Each track of a field robot hangs between two side plates. Design the one on the crop side, 20 a year. Coordinates are (x forward from the vehicle's middle, height above soil).

It carries:
- three roller axles with 10.8 mm spigots 4 mm long, at (-250, 48), (-130, 48) and (-10, 48), and a fourth axle's M8 screw at (110, 48);
- a cross wall, by M8 screws at (-35, 86) and (-35, 130);
- the drive shaft's flange bearing at (-310, 128): 25 mm shaft, stepped down to 20 in the bearing, two M8 bolts 71 apart, tilted 15° down toward the front;
- a fork plate on its inner face: M6 at (112, 130) and (142, 72), 5 mm dowels at (95, 105) and (136, 98);
- a cable clip, M5, at (-240, 135).

A key must reach a screw behind it at (-180, 93). A motor plug above it, from height 154 up, is reached by hand. The belt's inner face runs at height 18 and 71 mm round the drive shaft.

One roller may take 1,130 N. Mud everywhere.

Everything here is a hole pattern in one plane, so this is a flat plate: 6 mm S235, laser cut. The holes that locate things are then drilled, reamed and tapped in one jig, which keeps the axles parallel. Zinc protects it, with the reamed holes plugged.

A roller's 1,130 N puts 565 N on this plate. On a 10.8 × 4 mm spigot that is 13 MPa. The 6 mm also leaves the spigots 2 mm short of the outer face, so the axle screws can clamp.

The lower edge dips to a lobe about 33 mm above the soil at each roller and rises to about 52 between them, where mud can fall out. The top stays at 145 in front of the drive shaft, 9 mm under the motor's plug, and rises only round the flange bearing.

The shaft passes through a 32 mm hole, and a 10 mm hole lets the key in. Two slots, 46 × 16 mm, lie near the top. All holes go right through, so one plate serves both tracks.

The part in CadQuery (millimetres):

```python
"""Inner track plate. x along travel, y up from the soil."""

import math
import cadquery as cq

ENDS = (1, -1)
CLEAR = {3: 3.4, 4: 4.5, 5: 5.5, 6: 6.6, 8: 9}  # clearance holes by thread
PLATE = 6
EDGE_BREAK = 0.3
CELL = 40
GROUND_CLEARANCE = 110
CARCASS = 10
TREAD = 8
SPROCKET = (-310, 128)
ROLLER_D = 60
ROLLER_Z = TREAD + CARCASS + ROLLER_D / 2
ROAD_ROLLERS = [(-250 + 120 * k, ROLLER_Z) for k in range(4)]
SPIGOT_HOLE_D = 11
DOWEL = (5, 12)
LOBE_Z = 30
SCALLOP_Z = 63
INNER_PLATE_TOP = 145
PLATE_WINDOWS, PLATE_WINDOW = [(-135, 125), (65, 125)], (46, 16)
LOWER_RAIL_SLOT = GROUND_CLEARANCE + CELL / 2
BULKHEAD_X = -35
BULKHEAD_SCREWS = (86, LOWER_RAIL_SLOT)
FORK_SCREWS, FORK_DOWELS = [(112, 130), (142, 72)], [(95, 105), (136, 98)]
FLANGE_BOLTS = 71
FLANGE_TILT = -15
CHAIN_CENTRES, TAKE_UP = 126.2, (-1, 5)  # the gearmotor slides to take up 2 % of wear
CHAIN_TILT = 3  # degrees by which the chain case behind this plate rises toward the front; the screw that the key must reach clamps the motor plate to it
CASE_FRONT = CHAIN_CENTRES + sum(TAKE_UP) / 2
MOTOR_CLAMP = 42
CLAMP_KEY_D = 10
SHAFT_D = 25
P_CLIP = (-240, 135)


def polar(r, angle, centre=(0, 0)):
    return centre[0] + r * math.cos(math.radians(angle)), centre[1] + r * math.sin(math.radians(angle))


def bolt_circle(d, count=4, start=45, centre=(0, 0)):
    return [polar(d / 2, start + 360 * k / count, centre) for k in range(count)]


def rounded(corners, thickness):
    """A plate about the XY plane, its outline through (x, y, radius) corners."""
    body = cq.Workplane("XY").polyline([c[:2] for c in corners]).close().extrude(thickness / 2, both=True)
    for x, y, radius in corners:
        if radius:
            body = body.edges("|Z").edges(cq.selectors.NearestToPointSelector((x, y, 0))).fillet(radius)
    return body


def scallops():
    """The lower edge of a side plate: a lobe at each road roller, an arch between them."""
    xs = [x for x, _ in ROAD_ROLLERS]
    edge = [c for a, b in zip(xs, xs[1:]) for c in ((a, LOBE_Z, 20), ((a + b) / 2, SCALLOP_Z, 80))]
    return [*edge, (xs[-1], LOBE_Z, 20), (174, 57, 6)]


def from_case(places):
    """Where places of the chain case lie on the side plates."""
    return [polar(y, CHAIN_TILT + 90, polar(x, CHAIN_TILT, SPROCKET)) for x, y in places]


FLANGE_SCREWS = bolt_circle(FLANGE_BOLTS, 2, FLANGE_TILT, SPROCKET)
PLATE_HOLES = [ROAD_ROLLERS[-1], *[(BULKHEAD_X, z) for z in BULKHEAD_SCREWS]]
MOTOR_CLAMPS = [(CASE_FRONT, s * MOTOR_CLAMP) for s in ENDS]

nose = [(-275, INNER_PLATE_TOP, 30), (-312, 162, 25), (-372, 146, 12)]
windows = cq.Workplane("XY").pushPoints(PLATE_WINDOWS).slot2D(*PLATE_WINDOW).extrude(PLATE / 2, both=True)
plate = (
    rounded([*scallops(), (124, INNER_PLATE_TOP, 6), *nose], PLATE)
    .cut(windows)
    .faces("|Z").edges().chamfer(EDGE_BREAK)
)

holes = [
    (PLATE_HOLES + FLANGE_SCREWS, CLEAR[8]),
    (ROAD_ROLLERS[:-1], SPIGOT_HOLE_D),
    ([SPROCKET], SHAFT_D + 7),
    (FORK_SCREWS, 6),
    (FORK_DOWELS, DOWEL[0]),
    ([P_CLIP], 5),
    (from_case(MOTOR_CLAMPS[1:]), CLAMP_KEY_D),  # for the key of the motor plate's lower screw
]
for places, d in holes:
    plate = plate.faces(">Z").workplane(origin=(0, 0, 0)).pushPoints(places).hole(d)

result = plate
```
